Each shoulder of this toy flying robot carries a horned armour dome, the brightest piece of the figure. This is the right-hand one, sitting on top of a hollow ABS arm.

- Datum: z is the dome's axis, pointing away from the arm; x points down, away from the horn, y to the front of the figure.
- The arm has a slot for it: 5.38 mm along x, centred at x 3.6; y from −3.0 to 0.78. It goes through the arm's 1 mm wall into the hollow, which is clear to z −4.9. The slot is the only hold.
- A rotor turns above, so the horn may reach no further than x −22.
- It should look like polished metal.
- It is among the first things to hit the floor when the 22 g toy falls 1.5 m.
- Mass is critical.
- Needed: 300,000 a year.

Bright metal at toy cost means ABS with a metallised skin. ABS also cements to the arm, but only where it is bare: the peg is masked from the metal, and the slot from the arm's paint. The piece is injection moulded and open below, so one core can form its whole inside.

The dome is 19.2 mm across and 6.6 mm high, on a band 19.8 mm across. The horn sweeps to x −19.5, inside the rotor's limit. Walls are 0.92 mm, and the horn is hollow too.

A hollow horn on an open dome would be weak where it crosses the band. The band's wall therefore runs on up through the horn, and a thin rib under it ties the horn's root to the band.

That wall thickens upward, from 1.24 mm at z 0 to 1.38 at the horn's skin, with 0.6° of draft on both faces. One that thinned upward, from 1.28 mm to 1.15, would lock on the core. Nor can it be thinner than the band under it, for the core has to pass that. At 1.5 times the skin it leaves a sink, so a low hoop runs over it on the outside, 0.3 mm high and 1.5 wide, and hides the sink between its edges.

The rib is free to be thinner. From 1.06 mm it would grow to 1.19 at the skin and sink a line there too, so it is 0.45 mm at its foot and 0.51 at the skin. It carries less than half of what the thick one would, and the drops named below must try the horn as well.

The peg is a box of 5.2 x 3.6 mm, which is stiff without a solid lump. Walls of 1.06 mm at its tip would grow with 0.6° of draft to 1.27 mm at the dome, 1.4 times its 0.92 mm skin, and they would sink lines into the shiny face. They are therefore 0.55 mm there and 0.45 at the tip, with 0.3° of draft. Their slot in the core is 10 mm deep, and is vented at its end so that it fills. The peg has about two thirds of the bending strength that the thick walls would give it, and drops from 1.5 m have to show that this is enough.

At its tip the peg has 0.09 mm on each side, and 0.075 for cement where it passes the arm's wall. Only that 1 mm of wall holds it, so the cement must fill the gap all round; the tip, at z −4.6, stands free in the hollow. Three low beads on the dome and one on the horn catch the light. The left dome's designer is asked for the same hoop, wall, rib and peg, so that the two match in looks and mass.

CAD program (CadQuery, mm):

```python
"""Right shoulder dome. It is drawn as the left one, with x toward the horn, and mirrored at the end; only then does x point away from the horn."""

import math
import cadquery as cq

REAR = 1
DRAFT = 1
FINE_DRAFT = 0.6
DOME_WALL = 0.92
BEAD_R, BEAD_H, BEAD_POINTS = 0.55, 0.2, 10  # round ridges, low enough to strip from the mould
SKIN_LEAN, SKIN_POINTS, SKIN_STEP = 0.04, 16, 1.5  # draft at the parting, points across a section, step between sections
DOME_AT = (0.1, -3, 67.4)
DOME_R, DOME_H, BAND_R, BAND_H = 9.6, 6.6, 9.9, 2.1
HORN = ((-9.7, -1, 1, 0.8, 0.8, 2.5, 2.5), (-8.6, -1.5, 1.3, 3.6, 3.6, 2.5, 2.5), (-5, -2.4, 2, 6.3, 6.3, 2.5, 2.5), (0, -3.4, 2.8, 7.5, 7.5, 2.6, 2.6),
        (6, -3.6, 4, 6.9, 6.9, 2.4, 2.4), (11, -1, 4.6, 5.3, 5.3, 2.2, 2.2), (16, 1.6, 5.3, 3.3, 3.3, 2.2, 2.2), (18.7, 3.2, 5.7, 2, 2, 2.2, 2.2),
        (19.5, 3.9, 5.3, 0.8, 0.8, 2, 2))
DOME_BEADS = (((0.5, 3.8, 6), (-3.7, 3.5, 5.5), (-6.4, 2.8, 4.5), (-8.6, 2.7, 2.2)), ((2.6, -4.5, 5.5), (-1, -4.3, 5.9), (-4.5, -3.7, 5.2), (-7.8, -3, 3.2)),
              ((2.6, -5.9, 4.9), (-1, -5.7, 5.3), (-4.5, -5.1, 4.6), (-7.4, -4.4, 2.9)))
HORN_BEAD = ((17, 4.5, 2.7), (14.6, 3.9, 3.7), (8.8, 2.5, 5.5), (3.1, 1.2, 7))
HORN_LUG_Y, HORN_LUG_END, HORN_LUG_LOW = 1.9, 12.4, -1.6  # under the horn, from the band
TAPER = 0.02  # what the foot of the wall across the horn has over the band on its inside; half as much outside
HOOP_H, HOOP_OVER = 0.3, 0.25  # the hoop that hides that wall's sink: its height, and what its foot has over the wall on each side
PAST = 1
GLUE_GAP = 0.06
PEG_WALL, PEG_DRAFT = 0.45, 0.3  # the peg, and the rib under the horn, at their low ends; at the skin they are about 0.6 of it, and leave no sink
TAB_X, TAB_W, TAB_T, TAB_END = -3.6, 5.2, 3.6, -4.6  # the dome's peg in the arm, a box


def fan(first, last, steps):
    return [(math.cos(a), math.sin(a)) for a in (first + (last - first) * k / steps for k in range(steps + 1))]


NORMALS, RAYS = fan(SKIN_LEAN, math.pi - SKIN_LEAN, 80), fan(0, math.pi, 160)


def running(steps):
    """The running total of the steps, from 0."""
    totals = [0]
    for step in steps:
        totals.append(totals[-1] + step)
    return totals


def passed(marks, mark):
    """How many of the marks lie at or below mark."""
    return sum(m <= mark for m in marks)


def eased(rows, step=0.05):
    """Rows at every step of height, on curves that pass through the given ones and never overshoot them."""
    runs = [math.hypot(b[0] - a[0], max(abs(v - u) for u, v in zip(a[1:4], b[1:4]))) for a, b in zip(rows, rows[1:])]
    rates = [[(v - u) / h for u, v in zip(a, b)] for a, b, h in zip(rows, rows[1:], runs)]
    slopes = [rates[0], *([2 * p * q / (p + q) if p * q > 0 else 0 for p, q in zip(a, b)] for a, b in zip(rates, rates[1:])), rates[-1]]
    fine = [[(1 + 2 * t) * (1 - t) ** 2 * a + t * (1 - t) ** 2 * h * p + t * t * (3 - 2 * t) * b + t * t * (t - 1) * h * q
             for a, b, p, q in zip(rows[k], rows[k + 1], slopes[k], slopes[k + 1])] for k, h in enumerate(runs) for t in (i / 40 for i in range(40))]
    fine.append(rows[-1])
    heights = [r[0] for r in fine]
    return [between(fine, heights, heights[0] + k * step) for k in range(round((heights[-1] - heights[0]) / step) + 1)]


def between(items, marks, mark):
    """The item that lies at mark, between its two neighbours."""
    k = min(max(passed(marks, mark), 1), len(marks) - 1)
    t = (mark - marks[k - 1]) / (marks[k] - marks[k - 1])
    return [a + (b - a) * t for a, b in zip(items[k - 1], items[k])]


def reach(rows, k, way, wall):
    """How far section k reaches along way (cos, sin) once a wall has come off the body all round; a negative wall is put on."""
    def full(row):
        _, x0, x1, depth, n = row
        q = n / (n - 1)
        return (x0 + x1) / 2 * way[0] + (((x1 - x0) / 2 * abs(way[0])) ** q + (depth * max(way[1] - SKIN_LEAN * abs(way[0]), 0)) ** q) ** (1 / q)
    span = int(abs(wall) / (rows[1][0] - rows[0][0]))
    near = [(full(r), math.sqrt(max(wall ** 2 - (r[0] - rows[k][0]) ** 2, 0))) for r in rows[max(k - span, 0):k + span + 1]]
    return min(h - off for h, off in near) if wall > 0 else max(h + off for h, off in near)


def section(rows, k, wall, side, past):
    """The half outline of section k, with its draft, running on past the parting."""
    far = [reach(rows, k, way, wall) for way in NORMALS]
    middle = (far[0] - far[-1]) / 2
    scaled = [(c / (h - middle * c), s / (h - middle * c)) for (c, s), h in zip(NORMALS, far)]
    radii = [1 / max([a * c + b * s for a, b in scaled]) for c, s in RAYS]
    fine = [(middle + r * c, r * s) for (c, s), r in zip(RAYS, radii)]
    fine = [(fine[0][0] + past * SKIN_LEAN, -past), *fine, (fine[-1][0] - past * SKIN_LEAN, -past)]
    run = running(math.dist(a, b) for a, b in zip(fine, fine[1:]))
    points = [cq.Vector(x, side * y, rows[k][0]) for x, y in (between(fine, run, run[-1] * i / SKIN_POINTS) for i in range(SKIN_POINTS + 1))]
    ends = [cq.Vector(-SKIN_LEAN, side * way, 0).normalized() * (run[-1] / SKIN_POINTS) for way in (1, -1)]
    skin = cq.Edge.makeSpline(points, tangents=ends, parameters=list(range(SKIN_POINTS + 1)), scale=False)
    return cq.Wire.assembleEdges([skin, cq.Edge.makeLine(points[-1], points[0])])


def body(rows, side, wall=0.0):
    """Half of a smooth body, here the horn above its parting, lofted through its rows; a fullness of 2 is an ellipse, 4 nearly square.
    With a wall, the room inside it; with a negative one, the body that much thicker."""
    past = 0.6 + rows[0][0] / 100 + wall / 4
    rows = eased([(*r[:3], r[3 + (side > 0)], r[5 + (side > 0)]) for r in rows])
    sizes = {k: [r[0], *(reach(rows, k, way, wall) for way in ((1, 0), (-1, 0), (0, 1)))] for k, r in enumerate(rows) if min(r[0] - rows[0][0], rows[-1][0] - r[0]) >= wall}
    kept = [k for k, (_, right, left, depth) in sizes.items() if right + left > 1.2 and depth > 0.6]
    run = running(math.hypot(sizes[b][0] - sizes[a][0], max(abs(u - v) for u, v in zip(sizes[a][1:], sizes[b][1:]))) for a, b in zip(kept, kept[1:]))
    count = max(round(run[-1] / SKIN_STEP), 10)
    stations = sorted({kept[min(passed(run, run[-1] * i / count - 1e-6), len(kept) - 1)] for i in range(count + 1)})
    return cq.Solid.makeLoft([section(rows, k, wall, side, past) for k in stations])


def closest(skin, point):
    """The point of a smooth face that lies closest to the given one."""
    def gap(p):
        return skin.distance(cq.Vertex.makeVertex(*p.toTuple()))
    step = skin.normalAt(point) * gap(point)
    return min((point + step, point - step), key=gap)


def bead(shape, guide):
    """A round ridge on the largest curved face of a shape, along the guide points."""
    skin = max(shape.faces("not %PLANE").vals(), key=lambda f: f.Area())
    line = cq.Edge.makeSpline([cq.Vector(*p) for p in guide])
    on_skin = [closest(skin, line.positionAt(k / BEAD_POINTS)) for k in range(BEAD_POINTS + 1)]
    path = cq.Edge.makeSpline([p + skin.normalAt(p) * (BEAD_H - BEAD_R) for p in on_skin])
    start = cq.Plane(path.positionAt(0), skin.normalAt(on_skin[0]) * -1, path.tangentAt(0))
    return cq.Workplane(start).circle(BEAD_R).sweep(path)


HORN_IN_DOME = cq.Location(cq.Plane((0, 0, 0), (0, 1, 0), (1, 0, 0)))
ABOVE = cq.Workplane("XY").box(60, 60, 30, centered=(True, True, False))  # all that lies above the parting


def cap(radius, height, band_radius, band_height):
    """A dome on its band."""
    return (
        cq.Workplane("XZ")
        .ellipseArc(radius, height, 0, 90, startAtCurrent=False)
        .lineTo(0, -band_height)
        .lineTo(band_radius, -band_height)
        .lineTo(band_radius, 0)
        .close()
        .revolve(360, (0, 0, 0), (0, 1, 0))
    )


def dome():
    """The outside of the left shoulder dome."""
    crown = cap(DOME_R, DOME_H, BAND_R, BAND_H)
    horn = cq.Workplane(obj=body(HORN, REAR).moved(HORN_IN_DOME)).intersect(ABOVE)
    whole = crown.union(horn).union(horn_hoop())
    for ridge in [bead(horn, HORN_BEAD), *(bead(crown, guide) for guide in DOME_BEADS)]:
        whole = whole.union(ridge)
    return whole


def drafted_box(x, y, low, length, width, draft):
    """A box from low up to the dome's top, with its size at the low end; it widens upward by the draft on every side."""
    rise = DOME_H - low
    spread = 2 * rise * math.tan(math.radians(draft))
    return (
        cq.Workplane("XY", origin=(x, y, low))
        .rect(length, width)
        .workplane(offset=rise)
        .rect(length + spread, width + spread)
        .loft(ruled=True)
    )


def horn_lug():
    """The rib from the band to the horn; it runs on up through the horn's hollow."""
    root = BAND_R - DOME_WALL / 2
    slope = cq.Plane((HORN_LUG_END, 0, HORN_LUG_LOW / 3), (0, 1, 0), (-1, 0, 2))
    lug = drafted_box((root + HORN_LUG_END) / 2, HORN_LUG_Y, HORN_LUG_LOW, HORN_LUG_END - root, PEG_WALL, PEG_DRAFT)
    return lug.cut(cq.Workplane(slope).rect(20, 20).extrude(-5))


def dome_tab():
    y = DOME_AT[1] + 1.5 * GLUE_GAP + TAB_T / 2
    hollow = drafted_box(TAB_X, y, TAB_END, TAB_W - 2 * PEG_WALL, TAB_T - 2 * PEG_WALL, -PEG_DRAFT)
    return drafted_box(TAB_X, y, TAB_END, TAB_W, TAB_T, PEG_DRAFT).cut(hollow)


def horn_wall(over=0.0, draft=FINE_DRAFT):
    """The band runs on upward across the hollow horn, and thickens so that the core can leave downward.
    With over, it is that much wider on each side; with a negative draft it thins upward."""
    inner, outer, rise = DOME_R - DOME_WALL - TAPER - over, BAND_R + TAPER / 2 + over, DOME_H + BAND_H
    lean = (rise + PAST) * math.tan(math.radians(draft))
    return (
        cq.Workplane("XZ")
        .polyline([(inner, -PAST), (outer, -PAST), (outer + lean, rise), (inner - lean, rise)])
        .close()
        .revolve(360, (0, 0, 0), (0, 1, 0))
        .rotate((0, 0, 0), (0, 0, 1), 180)
    )


def horn_hoop():
    """A low hoop round the horn, over the wall across it. It thins upward, for the cavity leaves that way."""
    thicker = cq.Workplane(obj=body(HORN, REAR, -HOOP_H).moved(HORN_IN_DOME)).intersect(ABOVE.translate((30, 0, 0)))
    return horn_wall(HOOP_OVER, -DRAFT).intersect(thicker)


def dome_room():
    band_room = cq.Workplane("XY", origin=(0, 0, -DOME_WALL)).circle(BAND_R - DOME_WALL).extrude(-(BAND_H + PAST))
    horn_room = cq.Workplane(obj=body(HORN, REAR, DOME_WALL).moved(HORN_IN_DOME)).cut(horn_wall())
    return (
        cap(DOME_R - DOME_WALL, DOME_H - DOME_WALL, DOME_R - DOME_WALL, DOME_WALL)
        .union(band_room)
        .union(horn_room)
        .cut(dome_tab())
        .cut(horn_lug())
    )


def make_left_shoulder_dome():
    piece = dome().cut(dome_room())
    for rib in (dome_tab(), horn_lug()):
        piece = piece.union(rib.cut(ABOVE))
    return piece


part = make_left_shoulder_dome()

result = part.mirror("YZ")
```
